This fence post stands between a gate and a fixed mesh panel of a machine cell, and ends 2,130 mm above the floor with a 3 mm cap.

Datum: the post's axis at floor level, x toward the fixed panel, y out of the cell. Interfaces:

- Fixed panel: M8 screws at y = 44.5, heights 770 and 1,880, entering the +x face.
- Guard lock on the -x face: M5 screws at y = -19.3, heights 1,040 and 1,160.
- Emergency stop on the outer face: M4 screws at x = 0, heights 1,357 and 1,443.
- Floor shoe: a channel 66.7 x 88.9 mm and 200 mm high, which goes up inside the post, with M8 threads toward +y at heights 60 and 160.

Someone pulling at the locked gate loads the lock with 500 N outward. Nothing may need a nut inside. 240 a year.

The shoe has to go inside, and three fittings need flat faces, so the post is rectangular tube: 88.9 x 139.7 x 3.5 mm, S235, sawn to 2,127 mm to leave room for the cap. The deep side points out of the cell, the way the gate is pulled. The 500 N at 1,100 mm gives 550 N m at the floor, or about 9 MPa in this section.

The wall thickness is set by the threads. Nobody can reach a nut inside, so the screws go straight into the wall, and 3.5 mm gives M8 nearly three turns: enough for a light mesh panel. The M5 and M4 screws get more.

At the foot the order is reversed: two 9 mm clearance holes in the outer wall let the screws pull the post against the threaded shoe. All holes are drilled from outside, before painting.

The part in OpenSCAD (millimetres):

```openscad
// Latch post.

$fn = 96;
eps = 0.01;

GA11 = 3.04;
T6 = 6.35;
CLEAR_8 = 9;
POST_W = 88.9;
POST_D = 139.7;
POST_WALL = 3.5;
FRAME = 50.8;
REAR_H = 2130;
REAR_BOLTS = [770, 1880];
FRAME_Y = (POST_D - FRAME) / 2;
SHOE_SCREWS = [60, 160];
LATCH_Z = 1100;
GATE_LOCK = [180, 40, 40];
GATE_LOCK_HOLES = [-60, 60];
ACTUATOR = [120, 36, 12];
GATE_LOCK_Y = FRAME_Y - FRAME / 2 - T6 - ACTUATOR[2] - GATE_LOCK[1] / 2;
STATION_HOLES = [-43, 43];
STATION_Z = 1400;

// Cylinders that start at each point and run along z turned by way.
module holes(d, depth, points, way) {
    for (point = points)
        translate(point)
            rotate(way)
                translate([0, 0, -eps])
                    cylinder(d = d, h = depth + 2 * eps);
}

module rounded_rectangle(w, h, r) {
    offset(r = r)
        square([w - 2 * r, h - 2 * r], center = true);
}

// A rectangular hollow section along z from 0.
module box_tube(w, h, wall, length) {
    r = 2 * wall;
    linear_extrude(height = length)
        difference() {
            rounded_rectangle(w, h, r);
            rounded_rectangle(w - 2 * wall, h - 2 * wall, r - wall);
        }
}

difference() {
    box_tube(POST_W, POST_D, POST_WALL, REAR_H - GA11);
    holes(CLEAR_8, POST_WALL, [for (z = SHOE_SCREWS) [0, POST_D / 2, z]], [90, 0, 0]);
    holes(8, POST_WALL, [for (z = REAR_BOLTS) [POST_W / 2, FRAME_Y, z]], [0, -90, 0]);
    holes(5, POST_WALL, [for (z = GATE_LOCK_HOLES) [-POST_W / 2, GATE_LOCK_Y, LATCH_Z + z]], [0, 90, 0]);
    holes(4, POST_WALL, [for (z = STATION_HOLES) [0, POST_D / 2, STATION_Z + z]], [90, 0, 0]);
}
```
